Close the outer end of the wrist's tilt reducer, please. The cap keeps grease in and coolant out, and carries no drive load.

Take the reducer's end face as zero. Inside it is a bore of 110.6 mm, 6.7 mm deep down to an end wall. That wall has assembly holes out to 43.5 mm radius, which the cap has to cover, with grease free to stand behind it. Eight M4 threads, 7.4 mm deep, lie on a 128 mm circle. Outside them are the heads of the reducer's own twenty screws, which start at 71.7 mm radius and must stay reachable with the cap on.

The reducer is greased through the middle of the cap, by an M10 port with a 10 mm long plug. The hand brushes past fixtures, so the plug may not stand proud. 1,500 a year.

Everything about this cap is round, so I turn it from 6061-T6 and paint it. It needs no casting pattern, and aluminium keeps the hand light.

A 6 mm spigot centres it in the reducer's bore, 0.7 mm short of the end wall, and carries a 1.5 mm O-ring. That seals on the diameter, so the M4 screws only hold the cap on. The flange is 6 mm thick and 138 mm across, which leaves 2.7 mm to the reducer's screw heads. Above it the body steps in to 116 mm, to clear the M4 heads.

Inside, a 98 mm recess covers all the assembly holes and gives the grease room. The top is 13 mm thick there: 10 mm of thread for the plug under a well 22 mm wide and 3 mm deep, in which the plug stays below the surface. The outer edge is bevelled in two steps.

CAD program (FreeCAD, mm):

```python
"""J5 cap. The reducer's end face is at z = 88, and z rises outward from it."""

import math
import FreeCAD as App
import Part
from FreeCAD import Vector


def polar(r, angle):
    return r * math.cos(math.radians(angle)), r * math.sin(math.radians(angle))


def circle_of(r, count, first=0):
    return [polar(r, first + 360 * k / count) for k in range(count)]


def half_section(profile):
    """The face that is revolved about z, from corners (radius, z)."""
    points = [Vector(r, 0, z) for r, z in profile]
    return Part.Face(Part.makePolygon(points + points[:1]))


CLEARANCE = {3: 3.4, 4: 4.5, 5: 5.5, 6: 6.6, 8: 9, 10: 11, 12: 13.5, 20: 24}
FIT = 0.04
GREASE_PLUG = 10


def cord_groove(r, z, cord, fit=FIT):
    """Corners of an O-ring's groove in a spigot, with z rising."""
    floor, half = r + fit / 2 - 0.8 * cord, cord * 2 / 3
    return [(r, z - half), (floor, z - half), (floor, z + half), (r, z + half)]


J5_CARRIER_D = 110
J5_CASE_END = 88
J5_CAP_SCREWS = circle_of(64, 8, 22.5)
J5_CAP_RING_Z = J5_CASE_END - 3
J5_CAP_TOP = 108
J5_CASE_BORE = J5_CARRIER_D + 0.6
J5_CAP_PILOT = J5_CASE_BORE / 2 - FIT / 2
J5_CAP_OUTSIDE = [
    (J5_CAP_PILOT, J5_CASE_END),
    (69, J5_CASE_END),
    (69, J5_CASE_END + 6 - 1),
    (69 - 1, J5_CASE_END + 6),
    (58, J5_CASE_END + 6),
    (58, J5_CAP_TOP - 5),
    (55, J5_CAP_TOP - 1.5),
    (50, J5_CAP_TOP),
]
J5_CAP_ROOM, J5_CAP_WELL = (49, J5_CAP_TOP - 13), (22, 3)  # the well keeps its plug under the surface

(room, floor), start = J5_CAP_ROOM, J5_CASE_END - 6
well_d, well_depth = J5_CAP_WELL
profile = [
    (GREASE_PLUG / 2, floor),
    (room, floor),
    (room, start),
    (J5_CAP_PILOT - 0.5, start),
    (J5_CAP_PILOT, start + 0.5),
    *cord_groove(J5_CAP_PILOT, J5_CAP_RING_Z, 1.5),
    *J5_CAP_OUTSIDE,
    (well_d / 2, J5_CAP_TOP),
    (well_d / 2, J5_CAP_TOP - well_depth),
    (GREASE_PLUG / 2, J5_CAP_TOP - well_depth),
]
cap = half_section(profile).revolve(Vector(0, 0, 0), Vector(0, 0, 1), 360)

holes = [Part.makeCylinder(CLEARANCE[4] / 2, 6 + 2, Vector(x, y, J5_CASE_END - 1)) for x, y in J5_CAP_SCREWS]
cap = cap.cut(holes)

result = cap
Part.show(result)
```
